One fastener holds the whole air cylinder in its block. The cylinder's aluminium nose has a 5/8-18 thread and comes down through a 15.9 mm hole. With the block's underside as datum, where the nose ends, the seat for your part is 7.2 mm up, in a relief 32 mm wide that opens to 34.5 mm round the nose. Nothing may stand below the datum, because a plate closes the relief there.

The fitter tightens it from below with an ordinary inch socket, and a depot must be able to undo it. The cylinder pulls on it with 485 N at 17 bar. A landing with the cushion open is estimated at 5.4 kN. The air is dry and dusty. We'll use 1,000 a year.

The 7.2 mm relief sets the height. At 5.5 mm thick the nut stays 1.7 mm inside the block and still holds 5.5 / 1.41 = 3.9 turns of thread.

Counting half of the engaged length, the thread's shear area is π x 14.5 x 5.5 / 2 = 125 mm². That gives 4 MPa at 485 N and 43 MPa at 5.4 kN, which the aluminium nose can take.

It is drilled, tapped and parted from 15/16 in hexagon bar in free-cutting steel, then zinc plated. The hexagon fits a standard socket, and its 27.5 mm corners turn freely in the relief. The bearing face is cut in the same chucking as the thread, so it pulls the cylinder down square. Both faces have a 30° chamfer.

The model, in build123d:

```python
"""Mounting nut. Thinner than a stock jam nut, to lie within the block's relief; its four turns strip at over 10 kN.
z = 0 is the nut's lower face, which lies 1.7 mm above the block's underside; +z points up to the seat."""

import math
from collections import namedtuple
from build123d import *

INCH = 25.4
BELOW = (Align.CENTER, Align.CENTER, Align.MAX)
Thread = namedtuple("Thread", "d pitch drill")
NOSE_THREAD = Thread(INCH * 5 / 8, INCH / 18, 14.5)  # 5/8-18 UNF
EDGE = 0.3  # edge break and lead-in
TAP_MOUTH = 0.2  # countersink beyond a thread's major diameter
NUT_AF = INCH * 15 / 16
NUT_T = 5.5


def countersink(d, size=EDGE):
    """A 90 degree lead-in at the mouth of a hole."""
    Cone(d / 2 - size, d / 2 + size, 2 * size, align=BELOW, mode=Mode.SUBTRACT)


def half_section(points):
    """The half section of a turned piece from (diameter, z) corners."""
    with BuildSketch(Plane.XZ) as section:
        with BuildLine():
            Polyline([(d / 2, z) for d, z in points], close=True)
        make_face()
    return section.sketch


def top(z):
    return Plane.XY.offset(z)


def underside(z=0):
    return Plane((0, 0, z), x_dir=(1, 0, 0), z_dir=(0, 0, -1))


def nut_chamfer(across_flats):
    """The 30 degree cone on a nut, from its face to past its corners."""
    face, past = 0.97 * across_flats, 1.2 * across_flats
    return [(face, 0), (past, (past - face) / 2 * math.tan(math.radians(30)))]


thread = NOSE_THREAD
across_flats = NUT_AF
t = NUT_T

cone = nut_chamfer(across_flats)
with BuildPart() as nut:
    with BuildSketch():
        RegularPolygon(across_flats / 2, 6, major_radius=False)
    extrude(amount=t)
    revolve(half_section([(thread.d, 0), *cone, *[(d, t - z) for d, z in reversed(cone)], (thread.d, t)]), Axis.Z, mode=Mode.INTERSECT)
    with Locations(top(t), underside()):
        countersink(thread.d, TAP_MOUTH)

result = nut.part
```
